Between a servo motor's two end shields, which stand 99.6 mm apart, a body must hold the stator and carry its heat to the air. From its front face, the laminated core starts at 27.1 mm and is 50.75 long; it measures 80.11 to 80.205 mm across and must stay gripped up to 120 °C under 7.91 N m. A 3 mm pin at 70.1 mm, on the underside, clocks it. The front shield enters with a 79 mm spigot and the rear one with 81 mm, each 5 long. Their M4 screws lie at (23.5, 41) and its quarter-turns in front, and at (±40.6, 23.5) and (±23.5, -40.6) behind. M6 mounting bolts, with their heads behind the front shield, sit at (±35.4, ±35.4). Yearly need: 10,000.

Nothing in the outline changes along the length, so I saw it from a 6063-T6 extrusion, which conducts heat well and needs no draft.

- It is 88.6 mm across, which leaves 4.3 mm of wall over the core at the flats. Each corner is relieved at 7 mm radius about the mounting bolt, enough for an M6 head; the wall there is 2.9 mm.
- The bore steps from 79 to 80 to 81 mm toward the rear. All three are cut from one end in one holding, and the first step stops the core.
- The core's bore is H6, so the least interference is 0.091 mm. Aluminium outgrows steel by 0.0009 mm per kelvin here, and the grip lasts about 100 K above room temperature.
- The M4 threads, 14 mm deep, sit beside the corner reliefs, where the section is thickest.
- Two grooves run along each side.

The part in CadQuery (millimetres):

```python
"""Housing."""

from math import radians, tan
import cadquery as cq

LEAD_IN = 0.5
FLANGE_T = 9.9
TIE_NEAR = 23.5
TIE_FAR = 41
REAR_TIE_FAR = 40.6
FRONT_SCREWS = [(TIE_NEAR, TIE_FAR), (-TIE_FAR, TIE_NEAR), (-TIE_NEAR, -TIE_FAR), (TIE_FAR, -TIE_NEAR)]
REAR_SCREWS = [(REAR_TIE_FAR, TIE_NEAR), (-REAR_TIE_FAR, TIE_NEAR), (-TIE_NEAR, -REAR_TIE_FAR), (TIE_NEAR, -REAR_TIE_FAR)]
BODY, BODY_L, RELIEF, RELIEF_R = 88.6, 99.6, 28.3, 7
FLUTE_FROM, FLUTE_APEX, FLUTE_TO, FLUTE_DEPTH = 9.7, 15.3, 18.7, 3
FRONT_SPIGOT_D, CORE_D, REAR_SPIGOT_D, SPIGOT_L = 79, 80, 81, 5  # the bore steps up toward the rear
TIE_THREAD = 14
TIE_DRILL = 17
STATOR_PIN = 3
STATOR_PIN_AT = 80
STATOR_PIN_GRIP = 0.02
STACK_AT = 37


def revolved(corners):
    """Half a section (r, z), revolved about z."""
    return cq.Workplane("XZ").polyline(corners).close().revolve(360, (0, 0, 0), (0, 1, 0))


def both_sides(half):
    return [*half, *[(-c[0], *c[1:]) for c in reversed(half)]]


def both_halves(half):
    return [*half, *[(c[0], -c[1], *c[2:]) for c in reversed(half)]]


def tapped(thread, thread_depth, depth):
    """A blind hole, going down from z = 0 to the drill's point; a thread stands at its major diameter."""
    core = {3: 2.5, 4: 3.3, 5: 4.2}[thread]
    return revolved([(0, 0), (thread / 2, 0), (thread / 2, -thread_depth), (core / 2, -thread_depth),
                     (core / 2, -depth), (0, -depth - core / 2 / tan(radians(70)))])


def body_outline():
    """The body's corners (u, v, radius)."""
    half = BODY / 2
    return both_sides(both_halves([(RELIEF, half, 1.5), (RELIEF, RELIEF, RELIEF_R), (half, RELIEF, 1.5), (half, FLUTE_TO, 1), (half - FLUTE_DEPTH, FLUTE_APEX, 1), (half, FLUTE_FROM, 2)]))


shoulder, counterbore = STACK_AT - FLANGE_T, BODY_L - SPIGOT_L - 1

corners = body_outline()
housing = cq.Workplane("XY").polyline([c[:2] for c in corners]).close().extrude(BODY_L)
for radius in (RELIEF_R, 1.5, 1, 2):
    edges = [
        housing.edges("|Z").edges(cq.selectors.NearestToPointSelector((u, v, BODY_L / 2))).val()
        for u, v, r in corners
        if r == radius
    ]
    housing = housing.newObject(edges).fillet(radius)

housing = housing.cut(
    revolved([(0, 0), (FRONT_SPIGOT_D / 2 + LEAD_IN, 0), (FRONT_SPIGOT_D / 2, LEAD_IN), (FRONT_SPIGOT_D / 2, shoulder), (CORE_D / 2, shoulder), (CORE_D / 2, counterbore),
              (REAR_SPIGOT_D / 2, counterbore), (REAR_SPIGOT_D / 2, BODY_L - LEAD_IN), (REAR_SPIGOT_D / 2 + LEAD_IN, BODY_L), (0, BODY_L)])
)

rear_hole = tapped(4, TIE_THREAD, TIE_DRILL)
front_hole = rear_hole.rotate((0, 0, 0), (1, 0, 0), 180)
for x, y in FRONT_SCREWS:
    housing = housing.cut(front_hole.translate((x, y, 0)))
for x, y in REAR_SCREWS:
    housing = housing.cut(rear_hole.translate((x, y, BODY_L)))

stator_pin_hole = (
    cq.Workplane("XZ")
    .center(0, STATOR_PIN_AT - FLANGE_T)
    .circle((STATOR_PIN - STATOR_PIN_GRIP) / 2)
    .extrude(BODY)
)
result = housing.cut(stator_pin_hole)
```
